Behind the tool plate of a force-sensing robot flange is a gap 3 mm high that leads to delicate strain gauges, and dust and splashes must be kept out of it. The gap runs from a neck 29.5 mm across out to a surrounding bore of 64 mm. Four M6 holes and a 6 mm pin hole open into it through the plate, on a 50 mm circle. Plate and neck are one piece with a rim 63.9 mm across, which the part has to pass before the bore is fitted. The rim is the gap's other face. Three curved slots through it, between 32.5 and 48.5 mm across, leave the three spokes that carry the gauges. The part must add next to no stiffness, since the sensor has to feel 5 N. One per arm, 3,000 a year.

The seal must fill the gap yet give easily, so it is a flat ring of soft closed-cell foam. It is 4.5 mm thick in a 3 mm gap, squeezed by a third, which keeps it in touch with both faces while the plate moves by hundredths. Soft foam squeezed so far pushes with some 0.03 N/mm2, about 45 N over the 1,500 mm2 that the rim backs. That push is steady and adds next to no stiffness, but the sensor must be zeroed with the seal in place, and again as the foam settles.

The outside is 65 mm, 1 mm more than the bore, so the rim presses lightly outward and closes the way in. The hole is 40 mm. The M6 holes reach inward to 44 mm, so the foam covers their backs with 2 mm to spare. But the slots reach out to 48.5 mm and run behind the inner edge of all five holes, fully at the pin hole and two of the M6 holes, and in part at the other two. There nothing presses those 2 mm onto the plate, and with foam alone dust or water could creep under them to the gauges. So before the foam goes in, the plate is wiped free of oil and a 10 mm dot of thin polyester tape is stuck over the back of each of the five, which laps the plate by 2 mm all round the hole. The tool's screws and pin must end within the plate's 9 mm, or they push the dots off. A hole that fitted the neck would have to stretch to more than twice its size to pass the rim; this one stretches to 1.6 times.

Foam sheet is cut on a steel-rule die, a cheap tool that suits a plain ring.

The model, in build123d:

```python
"""Sensor seal. Soft foam in the gap behind the tool plate; it shuts the way to the spokes and, with a dot of tape on each, the backs of the tool's holes."""

from build123d import *

SENSOR_R = 32
SENSOR_SEAL_R, SENSOR_SEAL = 20, 4.5


def outline(points, plane=Plane.XZ):
    """A polygon. A third number at a corner rounds it, or chamfers it if negative."""
    with BuildSketch(plane) as sketch:
        flat = [p[:2] for p in points]
        area = sum(a[0] * b[1] - b[0] * a[1] for a, b in zip(flat, flat[1:] + flat[:1]))
        Polygon(*(flat if area > 0 else flat[::-1]), align=None)
        for x, y, size in (p for p in points if len(p) > 2):
            corner = sketch.vertices().sort_by_distance((x, y, 0))[0]
            if size > 0:
                fillet(corner, size)
            else:
                chamfer(corner, -size)
    return sketch.sketch


def turned(points, mode=Mode.ADD, on=Plane.XY):
    """Revolves (radius, height) points about the normal of a plane."""
    section = Plane(on.origin, x_dir=on.x_dir, z_dir=-on.y_dir)
    return revolve(outline(points, section), Axis(on.origin, on.z_dir), mode=mode)


def ring(inner, outer, foot, top, mode=Mode.ADD, on=Plane.XY):
    return turned([(inner, foot), (outer, foot), (outer, top), (inner, top)], mode, on)


inner = SENSOR_SEAL_R
outer = SENSOR_R + 0.5
thickness = SENSOR_SEAL
foot = 0.0

with BuildPart() as piece:
    ring(inner, outer, foot, foot + thickness)

result = piece.part
```
